The hose of a kitchen spray, 15.6 mm thick, runs up from a 20 mm upright tube, over an arch and down to the spray, and this part carries it and lifts the 6.5 N spray when it is let go. Its lower end stands loose in a cup 40.2 mm wide and 12 mm deep; from the cup's floor the tube reaches up 154 mm and a 23 mm hose nut continues to 185 mm, both inside the part. The other end should hang mouth down about 300 mm to one side and 270 mm above that floor, nothing may rise more than 590 mm above it, and pulling the spray down to the sink should take no more than 20 N. Steam and detergent reach it daily; 3,000 a year.

A coil can surround the hose, bend every way and still push back. I wind it from 5.5 mm spring steel wire on a CNC coiler, relieve it and paint it grey against the wet.

It is 39 mm outside, so it turns in the cup, and 28 mm inside, which clears the hose nut by 2.5 mm a side. The first 180 mm or so stay straight round tube and nut. Then the coil bows through 172 degrees, most of it on a radius of about 140 mm, and its crown stands some 470 mm above the floor. That takes 42 turns at a pitch of 19.5 mm, closing to 6 mm at both ends.

Wound straight, it would pull too hard, so it is made with about 75 degrees of bow already in it. I estimate a 15 N pull at the hook; down to the sink it takes more, probably over 20 N, still to be tested. With the spray parked, the hardest-bent stretch carries about 6.8 N m: 6,800 / 16.3 mm³ is 420 MPa, modest for spring wire.

CAD program (CadQuery, mm):

```python
"""Support spring."""

from math import pi
import cadquery as cq

COIL_D, WIRE_D, OPEN_PITCH, CLOSED_PITCH = 39, 5.5, 19.5, 6
# half turns, pitch, degrees of bow at each half turn with the spray parked; the spring is wound with only about 75 degrees in all
ARCH = [(1, CLOSED_PITCH, 0), (1, 10, 0), (1, 15, 0), (17, OPEN_PITCH, 0), (15, OPEN_PITCH, 0.55), (19, OPEN_PITCH, 3.95), (18, OPEN_PITCH, 3.95),
        (9, OPEN_PITCH, 2), (1, 15, 0), (1, 10, 0), (1, CLOSED_PITCH, 0)]
COIL_R = (COIL_D - WIRE_D) / 2


def pos(x, y, z):
    return cq.Location((x, y, z))


def turn(axis, angle):
    return cq.Location((0, 0, 0), axis, angle)


def position(location):
    return cq.Vector(*location.toTuple()[0])


def half_turns():
    """Each half turn of the coil from the cup's floor: its frame, its pitch, and the frame and angle of the bow toward -x at its end."""
    frame, halves = pos(0, 0, WIRE_D / 2), []
    for count, pitch, bow in ARCH:
        for _ in range(count):
            side = COIL_R if len(halves) % 2 else -COIL_R
            half_bow = pos(0, 0, side) * turn((0, 1, 0), -bow / 2) * pos(0, 0, -side)
            halves.append((frame, pitch, frame * pos(0, 0, pitch / 2) * half_bow, bow))
            frame = halves[-1][2] * half_bow
    return halves


halves = half_turns()
quarters = [halves[0][:2]]
for (frame, pitch, end, bow), (_, following, *_) in zip(halves, halves[1:] + halves[-1:]):
    quarters += [(frame * pos(0, 0, pitch / 4), pitch), (end, (pitch + following) / 2 - 0.65 * bow)]  # the wire climbs less where it bows
stops = [(frame * turn((0, 0, 1), 90 * k) * pos(0, -COIL_R, 0), pitch) for k, (frame, pitch) in enumerate(quarters)]
runs = [(position(at), (position(at * pos(2 * pi * COIL_R, 0, pitch)) - position(at)).normalized()) for at, pitch in stops]
arcs = []
for (a, out), (b, into) in zip(runs, runs[1:]):  # two tangent arcs make each quarter turn
    along, splay = (b - a).dot(out + into), 2 - 2 * out.dot(into)
    leg = ((along ** 2 + splay * (b - a).Length ** 2) ** 0.5 - along) / splay
    joint = (a + out * leg + b - into * leg) * 0.5
    arcs += [cq.Edge.makeTangentArc(a, out, joint), cq.Edge.makeTangentArc(joint, b - into * leg - joint, b)]

start, heading = runs[0]
result = (
    cq.Workplane(cq.Plane(origin=start, normal=heading))
    .circle(WIRE_D / 2)
    .sweep(cq.Wire.assembleEdges(arcs), transition="transformed")
)
```
